This plate is the upper half of a quadcopter's arm clamp and the floor for its electronics. Datum: midway between the motors, nose to −x, in mm.

- Four arms lie against its underside. M3 screws from below end in this plate at (−31, ±12.5) and (−5.5, ±20.5), and pass through into posts at (20, ±12.5). Two more posts stand at (84.5, ±10.7).
- A soft carrier presses through it, centred at (−5.5, 0): a 27 mm square with 4.4 mm radius lobes round the corners of a 30.5 mm square.
- Transmitter at (41.5, 0): four M2 on a 25.5 mm square. Its heat sink reaches down as a hexagon 20 mm across corners.
- Receiver holder: 2.2 mm tapping screws at (66, ±13.5).
- Thermal pads, 23 by 4 mm, at (−5.5, ±15.5) bring 4 W, or 29 W for seconds.

Each motor, at (±68.8, ±89.6), lifts with 15 N. We need 2,000 a year.

The plate has to clamp four arms and carry heat away, so it is metal: 7075-T6, drilled and routed from 2 mm sheet. Laminate would be lighter but would spread the heat poorly.

Two millimetres also suits the screws that end here. Press nuts 1.8 mm long sit in 4.5 mm holes and stay short of the underside, so the arms lie flat. Posts get 3.2 mm clearance holes.

The carrier's opening has the carrier's nominal outline; the soft piece brings the squeeze. The heat sink's hexagon has 0.3 mm more radius than the sink, so the fins drop through into the air below.

The outline is widest, 59 mm, where the arms leave, and narrows to the tail posts. Another hexagon near the tail and two windows behind the carrier take out weight. The metal beside the carrier's opening is kept for the thermal pads. It bears 74 of each pad's 92 mm²; the ends lie over the carrier's lobes and pass little heat. With pads 3 mm thick, of 6 W/mK, that costs 14 K across them at 4 W instead of 11 K. In a burst of 29 W the difference climbs towards 98 K instead of 79 K, which is too much to give away. The pads must therefore be of 8 W/mK, equally soft and insulating: that makes it 10 K at 4 W, and at most 73 K in a burst.

The model, in FreeCAD:

```python
"""Deck plate."""

import math

import FreeCAD as App
import Part
from FreeCAD import Vector

PLATE_T = 2
M3_CLEAR = 3.2
M2_CLEAR = 2.2
TAPPING_CLEAR = 2.4
STACK_X = -5.5
STACK_PITCH = 30.5
ROOT_REACH, ROOT_Y = 25.5, 12.5
FRONT_ROOT, REAR_ROOT, SIDE_SCREW = (STACK_X - ROOT_REACH, ROOT_Y), (STACK_X + ROOT_REACH, ROOT_Y), (STACK_X, 20.5)
TAIL_POST = (84.5, 10.7)
HOLDER_SCREW = (66, 13.5)
PRESS_NUT_D = 4.5
PLATE_R, WINDOW_R = 2, 1.3
DECK_EDGE = [(-24.5, 0), (-24.5, 6), (-33, 6.5), (-36.5, 10), (-36.5, 20), (-21, 29.5), (STACK_X, 25.5, 36), (10, 29.5), (26, 20), (55, 20), (58, 18), (70, 18), (74, 14), (79, 13.5), (83, 15.5), (89.5, 14.5, 3), (89.5, 7.5, 3), (82, 3.5), (82, 0)]
DECK_WINDOWS = [[(13.5, 2.5), (28, 2.5), (30.5, 8), (24.5, 8), (21, 6), (13.5, 6)]]
DECK_TAIL_HEX_X, DECK_TAIL_HEX_R = 68, 7.5
VTX_X = 41.5
VTX_PITCH = 25.5
SINK_HEX_R = 10
CARRIER_HALF = 13.5
CARRIER_LOBE = 4.4


def outline(points, radius=0):
    """A polygon with round corners; a third number in a point is that corner's own radius."""
    corners = []
    if sum(p[0] * q[1] - p[1] * q[0] for p, q in zip(points, points[1:] + points[:1])) < 0:
        points = points[::-1]
    for before, here, after in zip(points[-1:] + points[:-1], points, points[1:] + points[:1]):
        p, r = Vector(here[0], here[1], 0), here[2] if len(here) > 2 else radius
        a = (Vector(before[0], before[1], 0) - p).normalize()
        b = (Vector(after[0], after[1], 0) - p).normalize()
        if a.dot(b) < -0.99999:
            continue
        half = math.acos(a.dot(b)) / 2
        corners.append((p + a * (r / math.tan(half)), p + (a + b).normalize() * (r / math.sin(half) - r), p + b * (r / math.tan(half))) if r else (p,))
    edges = []
    for corner, following in zip(corners, corners[1:] + corners[:1]):
        if len(corner) == 3:
            edges.append(Part.Arc(*corner).toShape())
        if (following[0] - corner[-1]).Length > 1e-6:
            edges.append(Part.LineSegment(corner[-1], following[0]).toShape())
    return Part.Face(Part.Wire(edges))


def flipped(points):
    return [(p[0], -p[1], *p[2:]) for p in points]


def whole(half):
    """A symmetric outline from its right half."""
    return half + flipped([p for p in half if p[1]])[::-1]


def pairs(*spots):
    return [(x, side * y) for x, y in spots for side in (-1, 1)]


def square(pitch, x=0):
    return pairs((x - pitch / 2, pitch / 2), (x + pitch / 2, pitch / 2))


def polar(r, angle, centre=(0, 0)):
    return centre[0] + r * math.cos(math.radians(angle)), centre[1] + r * math.sin(math.radians(angle))


def hexagon(x, r):
    return [polar(r, 60 * k, (x, 0)) for k in range(6)]


def carrier_outline(grow=0, x=0):
    """The plates' opening for the stack carrier."""
    half, lobe, hole = CARRIER_HALF + grow, CARRIER_LOBE + grow, STACK_PITCH / 2
    reach = lobe * 2 ** 0.5
    quarter = [(half, half - reach, 3), (hole + reach, hole, lobe - 0.1), (hole, hole + reach, lobe - 0.1), (half - reach, half, 3)]
    return [(x + px * c - py * s, px * s + py * c, r) for c, s in ((1, 0), (0, 1), (-1, 0), (0, -1)) for px, py, r in quarter]


plate = outline(whole(DECK_EDGE), PLATE_R).extrude(Vector(0, 0, PLATE_T))
for window in (carrier_outline(x=STACK_X), hexagon(VTX_X, SINK_HEX_R + 0.3), hexagon(DECK_TAIL_HEX_X, DECK_TAIL_HEX_R), *DECK_WINDOWS, *map(flipped, DECK_WINDOWS)):
    plate = plate.cut(outline(window, WINDOW_R).extrude(Vector(0, 0, PLATE_T)))
for spots, d in ((pairs(FRONT_ROOT, SIDE_SCREW), PRESS_NUT_D), (pairs(REAR_ROOT, TAIL_POST), M3_CLEAR), (square(VTX_PITCH, VTX_X), M2_CLEAR), (pairs(HOLDER_SCREW), TAPPING_CLEAR)):
    for x, y in spots:
        plate = plate.cut(Part.makeCylinder(d / 2, PLATE_T, Vector(x, y, 0)))

result = plate
Part.show(result)
```
